- The part is the axle of a small hand lever on a stepper motor's face. The lever must swing freely while the screw through the axle is fully tight.
- Datum: the motor's face.
- An M3 x 16 cap screw, head 5.5 mm across, passes through the part into a thread in the motor that is 4.5 mm deep.
- The lever's eye has a 6 mm reamed bore, 10.7 mm long, and should run about 0.2 mm clear of the motor. In front of it is a recess 8 mm across and 4.5 mm deep, which must also hide the 3 mm screw head.
- Load: up to 170 N across the axle, at the middle of the eye. The swing is about 10°, by hand.
- Indoors, dry, no regular oiling.
- 20,000 a year.

A plain screw would clamp the lever, so the sleeve carries the clamping force instead. It is 12 mm long with a 1 mm flange, which leaves 11 mm for a 10.7 mm eye: 0.3 mm of end play however tight the screw is. The screw then reaches 4 mm into the motor's 4.5 mm thread.

Brass C360 runs dry against aluminium and turns quickly. The running clearance is taken off the sleeve, 5.95 mm in a 6 mm bore, so the eye can be finished with a standard reamer.

The 7.5 mm flange keeps the lever on and fits its 8 mm recess. The bore is 3.2 mm for the M3 screw. At the chamfered end, on the motor's face, 170 N × 5.5 mm bends the section to about 70 MPa, on top of the screw's clamping stress. A 0.3 mm chamfer leads the sleeve into the eye.

The model, in OpenSCAD:

```openscad
// Pivot sleeve. Z = 0 is the flange's outer face, under the screw's head; the motor's face is at Z = 12.

$fn = 96;

EDGE = 0.3;
PIVOT_D = 6;
SLEEVE_D = PIVOT_D - 0.05;
SLEEVE_BORE = 3.2;
SLEEVE_L = 12;
FLANGE_D = 7.5;
FLANGE_T = 1;
eps = 0.01;

module sleeve() {
    rotate_extrude()
        polygon([
            [0, 0],
            [SLEEVE_D / 2, 0],
            [SLEEVE_D / 2, SLEEVE_L - EDGE],
            [SLEEVE_D / 2 - EDGE, SLEEVE_L],
            [0, SLEEVE_L]
        ]);
}

module flange() {
    cylinder(d = FLANGE_D, h = FLANGE_T);
}

module bore() {
    translate([0, 0, -eps])
        cylinder(d = SLEEVE_BORE, h = SLEEVE_L + 2 * eps);
}

difference() {
    union() {
        sleeve();
        flange();
    }
    bore();
}
```
